This is the pressure tube of a jack's hydraulic ram. Positions run from its inner end, which stands on the floor of a socket in the steel base.

- The piston is 63 mm. Its seal travels from 11 to 165.5 mm and its guide band out to 182 mm.
- Working pressure is 54 MPa, and the relief valve opens at 59.
- The base's socket is 34 mm deep and will be cut to suit. The joint must hold full pressure.
- An end nut, also cut to suit, stops the ram at 227 mm. Pumping against that stop pulls on the tube with 184 kN.
- An oil tank surrounds the tube. To leave it enough oil, the outside may not exceed 84 mm.
- Oil that leaks past the piston must return to the tank.
- The tube must come out for resealing, and the piston's seal must go in undamaged.
- 600 a year.

Thick 42CrMo4 tube, quenched and tempered, suits 59 MPa within 84 mm. It is 80 mm outside with a honed 63 mm bore. Both ends are threaded M80 × 2, so base and nut screw on.

The inner end is a plain 75 mm nose with a groove for an O-ring and back-up ring. Its 6 mm wall is the weakest under pressure: 59 MPa gives 343 MPa at the bore, unsupported, against a yield of about 650. Under the seal groove the wall is thinner, but there oil presses from outside too.

Beyond the guide band's reach the bore opens through a taper to 66 mm. Two 8 mm cross-drillings at 194 mm return leaked oil to the tank and take a hook spanner. The piston's seal passes their edges untouched, and the taper leads it in. At the outer thread's core, 184 kN makes 141 MPa. The tube ends at 226 mm, 1 mm short of the ram's stop.

The part in FreeCAD (millimetres):

```python
"""Cylinder."""

import FreeCAD as App
import Part
from FreeCAD import Vector

FIT = 0.05
GLANDS = {2: (1.6, 2.7), 3: (2.35, 4)}  # by O-ring cord: depth from the sealed face, width
BORE = 63
STROKE = 145
CYLINDER_D = 80
CYLINDER_PITCH = 2
THREAD_L = 22
TANK_D = 110
BASE_FRONT = 46
SPIGOT = 14
NOSE_D = 75
NOSE_L = 12
NOSE_SEAL = 4
ENTRY_D = 66
MOUTH = BASE_FRONT + SPIGOT
FLOOR = MOUTH - THREAD_L - NOSE_L
THREAD_AT = NOSE_L + CYLINDER_PITCH
RAM_STOP = 82
BAND_T = 1.5
NUT_AT = FLOOR + RAM_STOP + STROKE
SPANNER_D = 8
CYLINDER_L = NUT_AT - FLOOR - 1
VENT_AT = CYLINDER_L - THREAD_L - 10

entry = VENT_AT - SPANNER_D / 2 - 1

nose = Part.makeCylinder((NOSE_D - FIT) / 2, THREAD_AT)
nose = nose.makeChamfer(0.5, [e for e in nose.Edges if e.CenterOfMass.z < 0.01])

# M80 x 2 at both ends
barrel = Part.makeCylinder(CYLINDER_D / 2, CYLINDER_L - THREAD_AT, Vector(0, 0, THREAD_AT))
barrel = barrel.makeChamfer(1.5, [e for e in barrel.Edges if isinstance(e.Curve, Part.Circle)])

# the piston's seal passes the holes untouched, and is led in here
bore = Part.makeCylinder(BORE / 2, entry - 6).multiFuse([
    Part.makeCone(BORE / 2, ENTRY_D / 2, 6, Vector(0, 0, entry - 6)),
    Part.makeCylinder(ENTRY_D / 2, CYLINDER_L - entry, Vector(0, 0, entry)),
])

depth, width = GLANDS[3]
groove_at = Vector(0, 0, NOSE_SEAL - width / 2)
seal_groove = Part.makeCylinder(NOSE_D / 2 + 5, width + BAND_T, groove_at).cut(
    Part.makeCylinder(NOSE_D / 2 - depth, width + BAND_T, groove_at)
)

tube = nose.fuse(barrel).cut(bore).cut(seal_groove)

# beyond the piston's reach: for a hook spanner, and to open the rod side to the reservoir
vent = Part.makeCylinder(SPANNER_D / 2, TANK_D, Vector(0, -TANK_D / 2, VENT_AT), Vector(0, 1, 0))
for angle in (45, 135):
    tube = tube.cut(vent.rotated(Vector(0, 0, 0), Vector(0, 0, 1), angle))

result = tube
Part.show(result)
```
